A gearbox's first stage needs its larger gear. Lengths are from the shim that the gear seats against.
- Mating pinion: 13 teeth, module 1.5, 15° right-hand helix, profile shift +0.4, centres 57.46 mm, ratio 4.69. Its teeth run from −1 to +27 mm.
- Shaft: 30.03 mm seat, key 8 x 7 x 18 standing 3 mm proud. The thread behind the seat ends at 31 mm.
- A 45 mm lock nut, 9 mm wide, clamps the gear and must be fully on the thread.
- 123 Nm at about 307 rpm, splashed with oil.
- It must come off again for service without harm to the teeth.
- Teeth can be hobbed but not ground. Yearly need: 3,000.

61 teeth give the ratio. The pinion's shift of +0.4 is balanced by −0.4 here, which keeps the centres at 57.46 mm. The tooth load is 123 Nm / 47.4 mm = 2.6 kN on a 25 mm face.

I make it from 20MnCr5: turned, broached for the key, hobbed and carburised. The bore and bearing side are ground, and the flanks are polished because they can't be ground.

A full 25 mm hub would leave the nut only 6 mm of thread. So the outer side is recessed 3 mm deep and 74 mm wide; the nut then seats at 22 mm and ends level with the thread.

The bore is a press fit, so two M8 holes on a 56 mm circle take a puller. They lie just outside the nut.

The part in build123d (millimetres):

```python
"""Helical wheel. The face that seats against the shim lies on z = 159; the nut's side faces +z."""

from math import acos, atan, cos, degrees, pi, radians, sin, tan
from build123d import *

MODULE, HELIX, SHIFT, BACKLASH = 1.5, 15, 0.4, 0.12
Z_WHEEL = 61
MESH_FROM = 159
MESH_TO = 184
NUT_AT, RECESS_D, PULLER_PCD, PULLER_TAP = 181, 74, 56, 8  # the wheel is recessed for its nut, and tapped for a puller
WHEEL_KEY = (8, 7, 18, 4, 3.3)
WHEEL_BORE = 30


def turned(profile):
    """A solid of revolution about z from (radius, z) corners; a third number rounds that corner."""
    with BuildPart() as part:
        with BuildSketch(Plane.XZ) as half:
            Polygon(*[p[:2] for p in profile], align=None)
            for r, z, radius in (p for p in profile if len(p) == 3):
                fillet(half.vertices().sort_by_distance((r, z, 0))[0], radius)
        revolve(axis=Axis.Z)
    return part.part


def keyway(width, depth, d, start, end, corner=0):
    with BuildPart() as way:
        with Locations((0, 0, start)):
            Box(d / 2 + depth, width, end - start, align=(Align.MIN, Align.CENTER, Align.MIN))
        if corner:
            fillet(way.edges().filter_by(Axis.Z).group_by(Axis.X)[-1], corner)
    return way.part


def bore_profile(d, start, end, edge=0.5):
    """A chamfered bore, from its far end back."""
    return [(d / 2 + edge, end), (d / 2, end - edge), (d / 2, start + edge), (d / 2 + edge, start)]


def pitch_radius(teeth):
    return MODULE * teeth / 2 / cos(radians(HELIX))


def helical_twist(teeth, hand, length):
    return hand * degrees(tan(radians(HELIX)) / pitch_radius(teeth)) * length


def helical_section(teeth, shift, hand, z, relief=0):
    """Involute teeth of 20 degrees; a tooth lies on x where the mesh begins."""
    pitch, pressure = pitch_radius(teeth), atan(tan(radians(20)) / cos(radians(HELIX)))
    base, root, tip = pitch * cos(pressure), pitch + MODULE * (shift - 1.25), pitch + MODULE * (shift + 1)
    half = (pi / 2 + 2 * shift * tan(radians(20))) / teeth - BACKLASH / 4 / pitch + tan(pressure) - pressure - relief / base

    def point(r, side, tooth):
        roll = acos(min(base / r, 1))
        a = 2 * pi * tooth / teeth + side * (half - tan(roll) + roll) + radians(helical_twist(teeth, hand, z - MESH_FROM))
        return r * cos(a), r * sin(a)

    radii = [root + (tip - root) * k / 5 for k in range(6)]  # the hob rounds the roots
    with BuildSketch(Plane.XY.offset(z)) as section:
        with BuildLine():
            for k in range(teeth):
                for side in (-1, 1):
                    Spline(*[point(r, side, k) for r in radii])
                RadiusArc(point(tip, -1, k), point(tip, 1, k), -tip)
                RadiusArc(point(root, 1, k), point(root, -1, k + 1), -root)
        make_face()
    return section.sketch.face()


section, width = helical_section(Z_WHEEL, -SHIFT, -1, MESH_FROM), MESH_TO - MESH_FROM
with BuildPart() as wheel:
    add(Solid.extrude_linear_with_rotation(section, (0, 0, MESH_FROM), (0, 0, width), helical_twist(Z_WHEEL, -1, width)))
    add(turned([(0, MESH_FROM), (0, MESH_TO), (RECESS_D / 2 + 2, MESH_TO), (RECESS_D / 2, NUT_AT), *bore_profile(WHEEL_BORE, MESH_FROM, NUT_AT)]), mode=Mode.SUBTRACT)
    add(keyway(WHEEL_KEY[0], WHEEL_KEY[4], WHEEL_BORE, MESH_FROM, NUT_AT), mode=Mode.SUBTRACT)
    with Locations((0, 0, NUT_AT)), PolarLocations(PULLER_PCD / 2, 2, 90):
        Hole(PULLER_TAP / 2)

result = wheel.part
```
